We need the left end wall of a dredging hood, which also carries one bearing of the auger inside. Take the auger's axis as the datum. The hood's rolled shell butts against the wall's inner face: its outside has a 125 mm radius round the back, a flat roof 125 mm above the axis, and a floor that leaves the curve forward at 14° downward and ends, with its lip, 88 mm ahead. The bearing housing comes from outside, with an 84 mm spigot, a 128 mm flange and four M8 screws on a 106 mm circle, 45° off the vertical. A jammed stone can load the bearing with 4.7 kN across the axis, but not along it. The ground is 158 mm below the axis, and grit scrapes the wall constantly. Forty a year.

The wall closes the shell, holds the housing and takes wear, and one flat plate of S355 does all three. It is laser cut, tapped, welded to the shell and painted with the threads masked.

Its outline follows the shell 6 mm further out, which leaves a ledge for a fillet weld from outside. The front edge stops at 88 mm, level with the floor's edge. Its lowest corner is rounded and stays about 2 mm off the ground.

Thickness is 8 mm, so an M8 thread gets a full diameter of depth and the housing needs no nuts inside, where the flights turn. The load is small for it. The spigot has play in the opening, so the screws' grip carries the load first: four M8 at 13 kN each, with a friction of 0.1, hold 5.2 kN against 4.7 kN. Should the housing slip, it comes to rest on the opening's edge, where 4.7 kN on 84 × 8 mm is 7 MPa.

The opening is 84.4 mm. That clears the spigot by 0.2 mm all round, so the housing still goes in after welding has moved the plate a little.

CAD program (CadQuery, mm):

```python
"""Left cheek."""

from math import cos, radians, sin
import cadquery as cq

HOOD_R = 125
CHEEK_T = 8
CHEEK_X = 88
WELD_LAND = 6
FLOOR_SLOPE = 14
HOUSING_D = 84
HOUSING_PCD = 106


def polar(r, angle, x=0, y=0):
    return x + r * cos(radians(angle)), y + r * sin(radians(angle))


def floor_point(along, out=0):
    """A point on the underside of the hood's floor, measured from where it leaves the roll."""
    return polar(along, -FLOOR_SLOPE, *polar(HOOD_R + out, -90 - FLOOR_SLOPE))


def cheek_outline():
    r = HOOD_R + WELD_LAND
    toe = floor_point((CHEEK_X - floor_point(0, WELD_LAND)[0]) / cos(radians(FLOOR_SLOPE)), WELD_LAND)
    return (
        cq.Workplane("XY")
        .moveTo(0, r)
        .lineTo(CHEEK_X, r)
        .lineTo(*toe)
        .lineTo(*floor_point(0, WELD_LAND))
        .threePointArc(polar(r, 180 - FLOOR_SLOPE / 2), (0, r))
        .close()
    )


def make_left_cheek():
    piece = cheek_outline().extrude(CHEEK_T)
    piece = piece.edges("|Z").edges(">X").edges(">Y").fillet(5)
    piece = piece.edges("|Z").edges("<Y").fillet(3)
    return (
        piece.faces(">Z")
        .workplane(origin=(0, 0, 0))
        .hole(HOUSING_D + 0.4)
        .faces(">Z")
        .workplane(origin=(0, 0, 0))
        .polarArray(HOUSING_PCD / 2, 45, 360, 4)
        .hole(8)
    )


result = make_left_cheek()
```
